- Visible surround of an air nozzle that is aimed by hand. It joins the nozzle's socket to the wall panel, to which it is tack welded and sealed from behind.
- Datum: the ball's centre, z toward the chamber. The panel's face lies at z 47.5 and has a hole of 136.5.
- Ball 80 across; its spout is 31.6 across and ends at z 45.4. It must swivel 45° every way and stop soon after.
- Plastic socket: flange 114 across, its face at z 13.5, with two screw pilots 52 from the axis.
- A sponge ring, 74 bore and 6 thick, lies in the socket's mouth up to z 13.5 and must be kept in.
- Neighbouring nozzles: 320 and 430 away.
- Someone may push a spout with 100 N.
- Carts roll past; wiped with 70% isopropanol.
- 2,880 a year.

Everything here is round about one axis, so I spin the dish from 1 mm stainless 304 over a simple former, drill two 3.4 mm screw holes and polish it.

The floor lies on the socket's face and shuts the sponge ring in. Its hole is 76.4 across, which clears the ball by about half a millimetre all round. The hole's edge is also the stop: the spout meets it at about 46°, just past the 45° asked for. A straight push of 100 N reaches the floor through the two screws, 50 N each. A sideways push at the stop is harder on it: the spout's end is 45 from the ball's centre and the edge bears at an arm of 34, so the edge takes 100 x 45 / 34, about 130 N. Some 77 N of that bends the 1 mm floor, with roughly 0.5 x 77 = 39 N mm on each millimetre of width, or 230 MPa. That is about where soft 304 yields, so the edge may keep a slight dent; it doesn't give way, since a sheet bent fully past yield carries half as much again.

The wall opens from 118 to 138, so a tilted spout has room. Where it passes the panel it is 135.9 across, and so centres itself in the 136.5 hole.

The rim is 160 across and turned back onto the panel. It covers the gap and hides the cut edge from hands and cloths. It stands 5 proud, and the straight spout ends 7 behind its crest, out of a cart's way.

The part in build123d (millimetres):

```python
"""Nozzle dish. The ball stands free in the hole of its floor, and the spout stops on that edge; its rim is turned back onto the panel."""

import math
from itertools import cycle, pairwise
from build123d import *

THIN = 1.0
CLEAR = {3: 3.4, 4: 4.5, 5: 5.5, 6: 6.6, 10: 11}  # clearance holes by thread
DISH_D, DISH_MOUTH, DISH_FLOOR, DISH_DEPTH, DISH_RIM = 160, 138, 118, 34, 4
BALL_D = 80
SOCKET_Z, SOCKET_PLAY = 13.5, 0.5  # back of the dish's floor, and the ball's play in its hole
BALL_SET = SOCKET_Z + DISH_DEPTH  # from the panel's face to the ball's centre
RETAINER_SCREW_R = 52
X = Vector(1, 0, 0)
Z = Vector(0, 0, 1)


def circle_of(count, radius, start=0):
    return [Rot(0, 0, start + 360 * k / count) * Pos(radius, 0) for k in range(count)]


def holes(places, d, depth):
    with Locations(*places):
        Hole(d / 2, depth)


def strip(start, heading, steps, t):
    """Section of a bent sheet. One face follows the steps, each a length or (radius, turn); the metal lies to its left."""
    at, way = Vector(*start), X.rotate(Axis.Z, heading)
    with BuildSketch() as section:
        with BuildLine():
            Line(at, at + Z.cross(way) * t)
            for step in steps:
                faces = (at, at + Z.cross(way) * t)
                if isinstance(step, tuple):
                    radius, turn = step
                    centre = at + Z.cross(way) * math.copysign(radius, turn)
                    for point in faces:
                        ThreePointArc(*[centre + (point - centre).rotate(Axis.Z, turn * k / 2) for k in range(3)])
                    at, way = centre + (at - centre).rotate(Axis.Z, turn), way.rotate(Axis.Z, turn)
                else:
                    for point in faces:
                        Line(point, point + way * step)
                    at += way * step
            Line(at, at + Z.cross(way) * t)
        make_face()
    return section.sketch


def folded(points, t, *radii):
    """The same, from the sharp corners of that face and their inside radii, which are one thickness if left out."""
    legs = [Vector(*b) - Vector(*a) for a, b in pairwise(points)]
    steps, used = [], 0
    for (leg, after), radius in zip(pairwise(legs), cycle(radii or [t])):
        turn = math.atan2(leg.cross(after).Z, leg.dot(after))
        r = radius + t * (turn > 0)
        setback = r * abs(math.tan(turn / 2))
        steps += [leg.length - used - setback, (r, math.degrees(turn))]
        used = setback
    return strip(points[0], math.degrees(math.atan2(legs[0].Y, legs[0].X)), [*steps, legs[-1].length - used], t)


RETAINER_SCREWS = circle_of(2, RETAINER_SCREW_R, 90)


def ball_radius_at(z):
    return math.sqrt((BALL_D / 2) ** 2 - z**2)


seat, crest = round(ball_radius_at(SOCKET_Z), 1) + SOCKET_PLAY, BALL_SET + DISH_RIM
profile = [(seat, SOCKET_Z), (DISH_FLOOR / 2, SOCKET_Z), (DISH_MOUTH / 2, crest), (DISH_D / 2 - THIN, crest), (DISH_D / 2 - THIN, BALL_SET)]
with BuildPart() as piece:
    revolve(Plane.XZ * folded(profile, THIN, 2), Axis.Z)
    holes([Pos(0, 0, SOCKET_Z) * screw for screw in RETAINER_SCREWS], CLEAR[3], THIN)

result = piece.part
```
